A cargo drone's front landing legs are tied together by a cross tube. At each leg a two-part clamp joins the two tubes, and this part is the half on one side of the plane through both axes. Measured from the point where the axes cross, the leg is a 40 mm tube that may not be drilled, free from 100 mm above to 74 mm below. The cross tube is 36 mm, leaves at 75.5 degrees to the leg's upward direction, starts 28 mm out and has a 5.5 mm hole at 48 mm, square to the plane. A 3 g landing puts up to 800 N along the cross tube. It lives outdoors in rain and mud, and we need 2,000 a year.

The clamp must grip one tube by friction and hold the other by its hole. A half shell in glass-filled nylon does both, needs no weld, and comes out of a simple tool parted at the clamp's gap.

The shell runs 134 mm along the leg with a 4.5 mm wall, and out to 135 mm along the cross tube with 3.8 mm. It stops 0.5 mm short of the middle plane, so the screws squeeze the tubes before the halves touch. Two M5 screws pass through ears 31 mm outboard of the leg's axis, 52 mm above and 62 mm below the crossing. A third goes through the cross tube's hole. Each half then takes about 400 N there, and 400 / (5 x 3.8) = 21 MPa on the hole's edge is modest. But the bare sleeve would give this screw's head and nut no flat to sit on: its round back falls away 0.4 mm under the edge of the 8.5 mm head, so they would bite into the nylon and the screw would go slack. Each half therefore has a flat boss round this hole, 10 mm across, whose face just clears the sleeve's crown. Flat gussets fill the corners between the two sleeves, where the joint would otherwise bend. End faces, gussets, ears and boss have 1 degree of draft.

The model, in CadQuery:

```python
"""Front tee b."""

import math
import cadquery as cq

DRAFT = 1
SPLAY = 15
RAKE = math.degrees(math.atan(math.sin(math.radians(SPLAY))))  # with this rake the legs lean along the aircraft's diagonals
SKID_D = 40
CROSS_D = 36
CROSS_BOLT = 48
FRONT_TEE = dict(z=531, above=62, below=72, branch=135)
TEE_D, TEE_BRANCH_D, TEE_LUG, TEE_BOLT_X = 49, 44, 9, -31
TEE_SEAT_D, TEE_SEAT_RISE = 10, 0.05  # the flat under the third screw's head or nut just clears the sleeve's crown
CLAMP_GAP = 1
Y = cq.Vector(0, 1, 0)
Z = cq.Vector(0, 0, 1)
CLEARANCE = {3: 3.4, 4: 4.5, 5: 5.5, 6: 6.6, 8: 9, 10: 11, 12: 13}


def rod(at, along, d, length):
    return cq.Workplane(cq.Plane(at, normal=along)).circle(d / 2).extrude(length)


LEG_DOWN_X = math.cos(math.radians(RAKE)) * math.sin(math.radians(SPLAY))
TEE_BRANCH = cq.Vector(math.sqrt(1 - LEG_DOWN_X**2), 0, LEG_DOWN_X)


def tee_bolts(tee):
    return (tee["above"] - 10, 10 - tee["below"])


def tee_half(tee):
    """One of two shells, which three screws draw onto leg and cross tube. Z runs up the leg; the branch lies in XZ."""
    branch, above, below = TEE_BRANCH, tee["above"], tee["below"]
    reach = branch * (CROSS_BOLT + 10)
    third = branch * CROSS_BOLT
    half = rod(Z * -below, Z, TEE_D, above + below).union(rod(cq.Vector(0, 0, 0), branch, TEE_BRANCH_D, tee["branch"]))
    for end, outward in ((Z * above, Z), (Z * -below, Z * -1), (branch * tee["branch"], branch)):
        drafted = cq.Plane(end, normal=outward - Y * math.tan(math.radians(DRAFT)))
        half = half.cut(cq.Workplane(drafted).rect(100, 100).extrude(10))

    gussets = (
        cq.Workplane("XZ")
        .polyline([
            (0, 8 - below),
            (TEE_D / 2 - 1, 8 - below),
            (reach.x + 4, reach.z - 19),
            (reach.x - 4, reach.z + 19),
            (TEE_D / 2 - 1, above - 8),
            (0, above - 8),
        ])
        .close()
        .extrude(TEE_LUG / 2, taper=DRAFT)
    )
    ear_outlines = (
        cq.Sketch()
        .push([(TEE_BOLT_X / 2, z) for z in tee_bolts(tee)])
        .rect(13 - TEE_BOLT_X, 13)
        .reset()
        .vertices()
        .fillet(4.5)
    )
    ears = cq.Workplane("XZ").placeSketch(ear_outlines).extrude(TEE_LUG / 2, taper=DRAFT)

    # boss for the third screw
    seat = TEE_BRANCH_D / 2 + TEE_SEAT_RISE
    boss = cq.Solid.makeCone(
        TEE_SEAT_D / 2 + seat * math.tan(math.radians(DRAFT)), TEE_SEAT_D / 2, seat, third, Y * -1
    )
    half = half.union(gussets).union(ears).union(cq.Workplane(obj=boss))

    half = half.cut(cq.Workplane("XZ", origin=(0, -CLAMP_GAP / 2, 0)).rect(400, 400).extrude(-50))
    half = half.cut(rod(Z * -below, Z, SKID_D, above + below))
    half = half.cut(rod(cq.Vector(0, 0, 0), branch, CROSS_D + 0.4, tee["branch"]))
    bolts = [(TEE_BOLT_X, z) for z in tee_bolts(tee)] + [(third.x, third.z)]
    return half.cut(cq.Workplane("XZ").pushPoints(bolts).circle(CLEARANCE[5] / 2).extrude(TEE_D))


result = tee_half(FRONT_TEE)
```
